- Hinge pin for the apron of a hand-operated sheet metal brake, one at each end.
- Datum: outer face of the lever socket, measured inward along the pin, with the apron centred. The apron can slide 0.8 mm to either side, and takes the socket and pin with it.
- Socket: 0 to 10.4 mm, reamed hole 12 mm (H7), 90 degree countersink 15 mm wide at the face. The pin must stay fixed here and not work outward.
- Foot: 11.2 to 17.2 mm, reamed hole 12 mm. The pin turns here through about 105 degrees, greased.
- Bed: its end face closes part of the hole at 17.2 mm. The pin must not touch it.
- The two holes are in separate welded frames, so allow for a small offset between them.
- Load: 0.8 kN across the pin in normal bending, 5.2 kN when one lever is forced against its stop.
- 4,000 a year.

One end must hold fast and the other must run free, in two holes of the same reamed size, so the difference is turned on the pin. The seat is 12.06 mm, a press fit. The journal is 11.8 mm, which gives 0.2 mm of play for the offset between the frames.

C45 bar suits it, as nothing is welded here. The 14 mm countersunk head seats flush in the socket and sets the depth when the pin is pressed in. The length of 15.9 mm ends 1.3 mm short of the bed with the apron centred. The apron's 0.8 mm of side play leaves 0.5 mm of that. A pin of 16.4 mm would have only the 0.8 mm, and could touch the bed.

Less its 0.5 mm end chamfer, the journal bears on 4.2 mm of the foot, and on 3.4 mm when the apron has slid 0.8 mm outward at this end. At worst that is 20 MPa in normal bending and 130 MPa against the stop. The worst bending stress is 5.2 kN × 3.3 mm / 161 mm³ = 107 MPa. A short taper between seat and journal leads the pin into the socket.

The part in FreeCAD (millimetres):

```python
"""Pivot pin."""

import FreeCAD as App
import Part
from FreeCAD import Vector

PIVOT_D = 12  # reamed
END_PLAY = 0.8  # apron and socket to foot
FOOT_T = 6
SOCKET_T = 18
REBATE_DEPTH = FOOT_T + 2 * END_PLAY
CHEEK_T = SOCKET_T - REBATE_DEPTH
HEAD_D, SINK_D = 14, 15
PIN_TIGHT, PIN_PLAY = 0.06, 0.2  # H7/u8 in the socket; the play takes up the welding jig's error
BED_GAP = 0.5  # from pin to bed, with the apron slid fully inward at this end
PIN_L = CHEEK_T + FOOT_T - BED_GAP  # ends short of the bed by the end play and this gap
EDGE = 0.5

seat, journal = (PIVOT_D + PIN_TIGHT) / 2, (PIVOT_D - PIN_PLAY) / 2
profile = [
    (0, 0), (HEAD_D / 2, 0), (HEAD_D / 2, (SINK_D - HEAD_D) / 2), (seat, SINK_D / 2 - seat), (seat, CHEEK_T - EDGE),
    (journal, CHEEK_T), (journal, PIN_L - EDGE), (journal - EDGE, PIN_L), (0, PIN_L), (0, 0),
]
pin = Part.Face(Part.makePolygon([Vector(r, 0, z) for r, z in profile])).revolve(
    Vector(0, 0, 0), Vector(0, 0, 1), 360
)

result = pin
Part.show(result)
```
